This is the lower half of a survey drone's front fuselage, the skin around the payload bay. Measure from the seam plane on the centre line, y aft, z up.

- Outside form, as half width / depth: 44/35 mm at y = -420, 79/55 at -340, 103/73 at -200, 110/95 at 0, 90/81 at 200.
- It runs from y = -425 to 200. A nose cone and a joint ring lap 10 mm inside its ends; the upper shell meets it at z = 0.
- A belly hatch, 175.2 x 213.2 mm with 21.6 mm corners, lies flush, centred at y = 3. Its rim is bonded inside and brings in 15 N from a camera.
- A 12 mm push button sits in the left flank and a 12 mm buzzer in the right, both at y = 20, z = -12.
- Outdoors, -20 to +45 °C, full sun.
- 120 a year; low mass matters.

A large, thin, smooth skin at 120 a year suits thermoforming: one raised tool, and no hand lay-up. I use 2 mm ASA sheet, which stands sun and weather, and paint it. Amidships the skin is 342 mm round over a width of 220 mm, so the sheet stretches about 1.56 times and thins to 1.3 mm on average; the model draws an even 1.2 mm.

The shell ends at the seam plane, where the body is widest, so the form has no undercut. The flanks lean in by 1.5° toward the belly to let it off the tool.

The hatch's rim and the end laps are bonded inside and stiffen its edges; the shell has no ribs of its own.

The hatch opening is routed after forming to 176 x 214 mm with 22 mm corners, which leaves 0.4 mm all round the hatch. The button and buzzer get 12.2 mm holes, drilled across both flanks on one line.

The model, in build123d:

```python
"""Lower pod shell."""

import math
from functools import cache
from build123d import *

BOND = 0.08  # half the glue line between two skins
HULL = [  # y, half width, depth under the axis, height over it
    (-456, 0, 0, 0), (-420, 44, 35, 39), (-340, 79, 55, 79), (-200, 103, 73, 95), (0, 110, 95, 95),
    (200, 90, 81, 83), (400, 62, 55, 69), (600, 38, 32, 51), (838, 27, 27, 27)]
HULL_FULLNESS, HULL_DRAFT = 2.9, 1.5
SHELL = 1.2
POD = (-425, 200)  # here pod and cone are formed apart and lap on a ring
HATCHES = {  # side, front, rear, width
    "battery": (1, -348, -123, 148), "avionics": (1, -100, 100, 128), "payload": (-1, -104, 110, 176)}
HATCH_R = 22
SWITCH_D, SWITCH_AT = 12, (20, -12)  # the buzzer sits opposite


def spot(place, *point):
    """Where a point of a placed piece lies."""
    return (place * Pos(*point)).position


def peg(d, start, end, on=Location()):
    start, end = spot(on, *start), spot(on, *end)
    return Solid.make_cylinder(d / 2, (end - start).length, Plane(start, z_dir=end - start))


def cut(*solids):
    """Takes these from the part that is being built."""
    add(list(solids), mode=Mode.SUBTRACT)


def fair(points):
    return Edge.make_spline([Vector(p) for p in points], parameters=list(range(len(points))))


HULL_CURVE = Edge.make_spline([Vector(*row[1:]) for row in HULL], parameters=[math.sqrt(row[0] - HULL[0][0]) for row in HULL]).geom_adaptor()


def hull_point(y, turn, side):
    """A point of the outside: turn runs from 0 on the left flank to pi on the right, over the top (1) or the belly (-1)."""
    half, under, over = HULL_CURVE.Value(math.sqrt(y - HULL[0][0])).Coord()
    high = over if side > 0 else under
    power = 2 + (HULL_FULLNESS - 2) * math.sin(math.pi / 2 * max(half - HULL[-1][1], 0) / (HULL[4][1] - HULL[-1][1]))
    c, s = math.cos(turn), math.sin(turn)
    size = (abs(c) ** power + abs(s) ** power) ** (1 / power)
    return Vector((half - math.tan(math.radians(HULL_DRAFT)) * high * s / size) * c / size, y, side * high * s / size)


def hull_points(y, side, off, lift=0):
    """Half a section, off from the outside square to the skin."""
    points = []
    for k in range(17):
        turn = math.pi * k / 16
        way = (hull_point(y, turn + 1e-4, side) - hull_point(y, turn - 1e-4, side)).normalized()
        out = Vector(way.Z, 0, -way.X) * side
        slope = (hull_point(y + 0.1, turn, side) - hull_point(y - 0.1, turn, side)).dot(out) / 0.2
        point = hull_point(y, turn, side) + out * off * math.hypot(1, slope)
        points.append(Vector(point.X, y, (point.Z if 0 < k < 16 else 0) + side * lift))
    return points


def stations(span):
    """Where the sections lie: closer toward the nose."""
    first, last = (math.sqrt(y - HULL[0][0]) for y in span)
    count = max(round((last - first) / 1.2), 3)
    return [HULL[0][0] + (first + (last - first) * k / count) ** 2 for k in range(count + 1)]


@cache
def half_shell(span, side, outer=0, inner=-SHELL):
    pairs = [[fair(hull_points(y, side, off, BOND)) for off in (outer, inner)] for y in stations(span)]
    return Solid.make_loft([Wire([a, Edge.make_line(a @ 1, b @ 1), b, Edge.make_line(b @ 0, a @ 0)]) for a, b in pairs])


SWITCH_HOLE = SWITCH_D + 0.2


def hatch_outline(name, grow):
    _, front, rear, width = HATCHES[name]
    with BuildSketch() as outline:
        with Locations((0, (front + rear) / 2)):
            RectangleRounded(width + 2 * grow, rear - front + 2 * grow, HATCH_R + grow)
    return outline.sketch


opening = hatch_outline("payload", 0)
with BuildPart() as p:
    add(half_shell(POD, -1))
    extrude(opening, -120, mode=Mode.SUBTRACT)
    cut(peg(SWITCH_HOLE, (-120, *SWITCH_AT), (120, *SWITCH_AT)))

result = p.part
```
